Design the piece that turns a hoist drum from its reducer shaft and closes the drum's end.

Drum front face: z = 0, outward positive. The drum has a 134 mm bore and six M6 threads on a 148 mm circle, the first at 0°. The 6.5 mm rope lies on it at 170 mm, centre to centre, and must not climb off this end.

The shaft is 32 mm, from its shoulder at z = -54 to its end at z = 9, with a 10 x 8 x 56 key at 0° and an M12 bolt with a 44 mm washer in its end. A fixed ring round it, with an 80 mm opening, reaches z = -48.

The rope's tail crosses to the outer face at about -30°. There two clamps, 15 mm thick, hold it; they are centred at 50 mm radius, at -120° and 180°, each with two M6 screws 20 mm apart, square to that radius. A fixed plate stands at z = 28. Torque: 256 N m at each lift. 150 a year.

The key sets the material. 256 N m at 16 mm radius is 16 kN, on a flank of 46 x 3 mm: 116 MPa at every lift. C45 carries that comfortably. The disc is turned, broached for the key and then milled.

The hub is 60 mm across and passes the fixed ring's 80 mm opening. It runs from the shaft's shoulder to z = 10, 1 mm past the shaft's end, so the washer clamps the disc and not the shaft.

A 4 mm spigot centres the disc in the drum. The flange is 10 mm thick and 196 mm across, which puts it 9.75 mm, or 1.5 rope diameters, above the rope. With 15 mm clamps on it, 3 mm remain to the fixed plate. The drum screws' heads are sunk flush.

A rounded notch, 44 mm wide and 24 mm deep, lets the rope's tail through. The tail bends over its edges on the way up to the clamps, and a sharp edge there would cut the wires, so the notch's edges are rounded to 3 mm on both faces.

CAD program (build123d, mm):

```python
"""Drive disc. It is the drum's second flange. The drum's front face, z = 0 in the brief, lies at z = 52 here."""

import math
from build123d import *

DRUM_BORE = 134
DRUM_FRONT = 52
DRUM_FLANGE_D = 196
DISC_T, DISC_HUB_D, DISC_HUB_Z, DISC_CIRCLE, DISC_SCREWS, DISC_NOTCH = 10, 60, -2, 148, 6, (24, 44)
DISC_FACE = DRUM_FRONT + DISC_T
NOTCH_R = 3  # on the notch's edges, over which the rope's tail bends
CLAMP_R = 50
CLAMP_SPAN = 20
REDUCER_SHAFT = 32
KEY_W = 10
KEY_H = 8
KEYWAY_DEEP = 3.3
DOWN = (Align.CENTER, Align.CENTER, Align.MAX)


def polar(r, angle):
    return r * math.cos(math.radians(angle)), r * math.sin(math.radians(angle))


def circle_of(d, count, start=0):
    return [polar(d / 2, start + 360 * k / count) for k in range(count)]


def outline(*corners, plane=Plane.XY):
    """A sketch through corners (u, v), each with an optional callout: "R2" rounds it, "C1" chamfers it."""
    points, edges, ends = [Vector(*c[:2]) for c in corners], [], []
    for k, corner in enumerate(corners):
        here = points[k]
        back, ahead = (points[k - 1] - here).normalized(), (points[(k + 1) % len(points)] - here).normalized()
        if len(corner) == 2:
            ends.append((here, here))
            continue
        size, half = float(corner[2][1:]), math.radians(back.get_angle(ahead)) / 2
        leg = size / math.tan(half) if corner[2][0] == "R" else size
        first, last = here + back * leg, here + ahead * leg
        crown = here + (back + ahead).normalized() * (size / math.sin(half) - size)
        edges.append(Edge.make_three_point_arc(first, crown, last) if corner[2][0] == "R" else Edge.make_line(first, last))
        ends.append((first, last))
    edges += [Edge.make_line(a[1], b[0]) for a, b in zip(ends, ends[1:] + ends[:1]) if (a[1] - b[0]).length > 1e-6]
    face = Face(Wire.combine(edges)[0])
    return plane * (face if face.normal_at().Z > 0 else -face)


def half_section(*corners):
    """The sketch of a turned piece, from corners (diameter, z) with their callouts."""
    return outline(*[(c[0] / 2, *c[1:]) for c in corners], plane=Plane.XZ)


def bore(d, deep):
    """A hole down from each current location."""
    Cylinder(d / 2, deep, align=DOWN, mode=Mode.SUBTRACT)


NOTCH_ANGLE, CLAMP_ANGLES = -30, (-120, -180)
CLAMP_HOLES = [(0, s * CLAMP_SPAN / 2) for s in (-1, 1)]
CLAMP_SEATS = [Rot(0, 0, angle) * Pos(CLAMP_R, 0, DISC_FACE) for angle in CLAMP_ANGLES]


def clamp_screws():
    return [tuple((seat * Pos(*spot)).position)[:2] for seat in CLAMP_SEATS for spot in CLAMP_HOLES]


spigot = DRUM_BORE - 0.05
with BuildPart() as disc:
    revolve(half_section((REDUCER_SHAFT, DISC_HUB_Z, "C0.5"), (DISC_HUB_D, DISC_HUB_Z, "C1"), (DISC_HUB_D, DRUM_FRONT - 4, "R3"), (spigot, DRUM_FRONT - 4, "C0.5"), (spigot, DRUM_FRONT),
                         (DRUM_FLANGE_D, DRUM_FRONT), (DRUM_FLANGE_D, DISC_FACE), (REDUCER_SHAFT, DISC_FACE)), Axis.Z)
    with Locations((REDUCER_SHAFT / 2 + KEYWAY_DEEP, 0, DISC_HUB_Z)):
        Box(KEY_H, KEY_W, DISC_FACE - DISC_HUB_Z, align=(Align.MAX, Align.CENTER, Align.MIN), mode=Mode.SUBTRACT)
    with Locations(*[(x, y, DISC_FACE) for x, y in circle_of(DISC_CIRCLE, DISC_SCREWS)]):
        bore(6.6, DISC_T + 4)
        bore(11, 6)
    with Locations(*[(x, y, DISC_FACE) for x, y in clamp_screws()]):
        bore(6, DISC_T + 4)
    with BuildSketch(Plane.XY.offset(DISC_FACE)):
        with PolarLocations(DRUM_FLANGE_D / 2, 1, NOTCH_ANGLE):
            RectangleRounded(2 * DISC_NOTCH[0], DISC_NOTCH[1], 7)
    extrude(amount=-DISC_T, mode=Mode.SUBTRACT)
    notch_at, notch_reach = polar(DRUM_FLANGE_D / 2, NOTCH_ANGLE), math.hypot(DISC_NOTCH[0], DISC_NOTCH[1] / 2)
    fillet([e for e in disc.edges() if min(abs(e.center().Z - z) for z in (DRUM_FRONT, DISC_FACE)) < 1e-3
            and math.dist(tuple(e.center())[:2], notch_at) < notch_reach], NOTCH_R)
    for z, side in ((DRUM_FRONT, -1), (DISC_FACE, 1)):  # the rim's 1 mm chamfers, cut after the notch is rounded
        revolve(half_section((DRUM_FLANGE_D - 4, z + side), (DRUM_FLANGE_D + 2, z + side), (DRUM_FLANGE_D + 2, z - 2 * side)), Axis.Z, mode=Mode.SUBTRACT)

result = disc.part
```
